A cable bundle runs through the hollow motor of a robot's forearm joint. The motor's shaft would saw through it without a liner.

Positions count from the plane where forearm and reducer meet.
- Forearm side: an 8 mm thick wall with a 27 mm hole, which has a 1 mm chamfer at the plane. The liner is held here and turns with the forearm.
- Motor side: a hollow shaft of 19 mm bore, ending 91 mm behind the plane. It turns at up to 5,000 rpm against the liner.
- At the plane: the reducer's flat output face, which is bolted to the forearm and turns with it. Its hole is 19 mm.
- The bundle is 9 mm thick, and twists by up to 190° either way as the joint moves.
- The liner must not creep out toward the motor or the forearm.
- Yearly need: 60.

The liner has to be slippery for the cables and harmless if it ever brushes the shaft, so I turn it from acetal bar. Sixty a year do not justify a mould.

The shank is 17.5 mm outside, which leaves 0.75 mm all round in the spinning bore. Its 1.5 mm wall leaves a 14.5 mm way for the 9 mm bundle, so the bundle can twist freely. At 92 mm it runs 1 mm past the end of the shaft, and the cables never see the shaft's edge. But the liner's own end swings round the bundle there by up to 190° either way, and a square inner corner would chafe it. So that corner is rounded to a 1 mm radius, which leaves 0.5 mm of the wall's end flat.

The collar is 27.08 mm across, a light press fit in the forearm's hole. At the joint plane it has a thin rim of 28.4 mm, which lies in the hole's chamfer. Once the reducer is bolted on, that rim is trapped and the liner cannot move either way. The mouth on the forearm side flares from 14.5 to 21.5 mm, so the wires bend over a slope and not over a corner.

The part in CadQuery (millimetres):

```python
"""J4 cable tube."""

import cadquery as cq

PRESS = 0.08
SERVO_100_BORE = 19
ROOT_FLANGE_T = 8
ROOT_HOLE = 27

collar = ROOT_HOLE
collar_l = ROOT_FLANGE_T
d = SERVO_100_BORE - 1.5
length = 92

# (diameter, z) corners
corners = [(d - 3, -length), (d, -length), (d, 0), (collar + 1.4, 0), (collar + 1.4, 0.2), (collar + PRESS, 0.9), (collar + PRESS, collar_l - 1),
           (collar - 1, collar_l), (d + 4, collar_l), (d - 3, collar_l - 5)]

tube = (
    cq.Workplane("XZ")
    .polyline([(dia / 2, z) for dia, z in corners])
    .close()
    .revolve(360, (0, 0), (0, 1))
    .faces("<Z")
    .edges(cq.selectors.RadiusNthSelector(0))
    .fillet(1)  # the motor end swings round the cables
)

result = tube
```
